- A prosthetic hand's printed palm needs a stiff backing inside its floor. It clamps the floor to the wrist and carries the thumb's drive and the rear cover.
- Datum: wrist axis; x to the thumb, y to the back of the hand; the underside lies on the palm's floor.
- Four M2.5 screws come up through the floor at radius 10, on the diagonals, and reach 3.2 mm above it.
- A cable plug 10.5 mm wide passes the middle.
- The thumb's bracket stands on top, 4 mm above the floor. Its M2.5 threads are at (11.1, -2.1) and (14, -7.3); nothing may stand out below.
- The cover is held by three M2 screws along y, at x -11, 1 and 13, 2 mm above the floor. They reach y 8.4.
- Room: x -17.5 to 19.3, y -13 to 11.7, front corners of 8 to 8.5 mm radius.
- Load: 150 N pull, 4 N m bending. 100 a year.

Everything here is a flat outline with holes, so the blank is laser cut from 4 mm 6061 sheet. A jig then places the drilled, tapped and countersunk holes. The 4 mm thickness matches the bracket's height and leaves about 1 mm of metal on each side of the M2 threads in the rear edge.

The outline, 32 by 22.7 mm, covers much of the floor, so the clamping force is spread over the nylon. Its front corners are rounded by 7 and 5 mm to clear the palm's corners.

The four wrist screws thread directly into the plate with 3.2 mm of engagement, so no nuts are needed inside the hand. The bracket's two screws enter from below in countersinks, with their heads 0.1 mm under the surface, because that face lies on the palm. A 12 mm centre hole lets the cable through with its plug on. Anodising protects the plate.

The model, in build123d:

```python
"""Wrist plate."""

import functools
import math
from build123d import *

THUMB_AXIS = (21.3, -7.5)
BRACKET_SCREWS = [(-10.2, 5.4), (-7.3, 0.2)]
COVER_Y = 11.7
TIE_SCREWS = [-11, 1, 13]
TIE_THREAD = 4
COLLAR_SCREW_R = 10
STUD_D = 12
PLATE_T = 4
PLATE_OUTLINE = [(-14, -11, 7), (18, -11, 5), (18, COVER_Y, 1), (-14, COVER_Y, 1)]
PITCH = {2: 0.4, 2.5: 0.45, 3: 0.5}
SUNK_HEAD = {2: (4.48, 1.24, 1.3), 2.5: (5.6, 1.55, 1.5)}
CLEARANCE = {2: 2.2, 2.5: 2.7}
ALONG_Y = Rot(-90, 0, 0)
AGAINST_Z = Rot(180, 0, 0)


def outline(corners):
    """A face through corners (u, v), or (u, v, r) where the corner is rounded."""
    points = [c[:2] for c in corners]
    if sum(a[0] * b[1] - b[0] * a[1] for a, b in zip(points, points[1:] + points[:1])) < 0:
        points.reverse()
    with BuildSketch() as sketch:
        Polygon(*points, align=None)
        for u, v, r in (c for c in corners if len(c) > 2):
            fillet(sketch.vertices().sort_by_distance((u, v, 0))[0], r)
    return sketch.sketch


def turned(corners):
    """The solid about z of a half section (r, z)."""
    with BuildPart() as part:
        revolve(Plane.XZ * outline(corners), Axis.Z)
    return part.part


def bore(*steps, point=0, lead=0):
    """A stepped hole down from z = 0: steps are (diameter, depth); point is the drill's angle, lead the chamfer of the mouth."""
    corners, top = [(0, 0)], 0
    for d, depth in steps:
        corners += [(d / 2 + lead, 0), (d / 2, -lead)] if lead and not top else [(d / 2, -top)]
        corners.append((d / 2, -depth))
        top = depth
    return turned(corners + [(0, -top - (d / 2 / math.tan(math.radians(point / 2)) if point else 0))])


def tapped(d, depth, pitch=None):
    """A blind tapped hole, with three pitches of core hole under the thread."""
    pitch = pitch or PITCH[d]
    return bore((d, depth), (d - pitch, depth + 3 * pitch), point=140)


def sunk_hole(d, hole, depth):
    head = SUNK_HEAD[d][0]
    return turned([(0, 5), (head / 2 + 0.05, 5), (head / 2 + 0.05, 0.05), (hole / 2, (hole - head) / 2), (hole / 2, -depth), (0, -depth)])


PLATE_SCREWS = [(THUMB_AXIS[0] + x, THUMB_AXIS[1] + y) for x, y in BRACKET_SCREWS]


@functools.cache
def make_wrist_plate():
    with BuildPart() as plate:
        extrude(outline(PLATE_OUTLINE), PLATE_T)
        Hole(STUD_D / 2)
        with PolarLocations(COLLAR_SCREW_R, 4, 45):
            Hole(2.5 / 2)
        with Locations(*[Pos(x, y, 0.1) * AGAINST_Z for x, y in PLATE_SCREWS]):
            add(sunk_hole(2.5, CLEARANCE[2.5], PLATE_T), mode=Mode.SUBTRACT)
        with Locations(*[Pos(x, COVER_Y, PLATE_T / 2) * ALONG_Y for x in TIE_SCREWS]):
            add(tapped(2, TIE_THREAD), mode=Mode.SUBTRACT)
    return plate.part


result = make_wrist_plate()
```
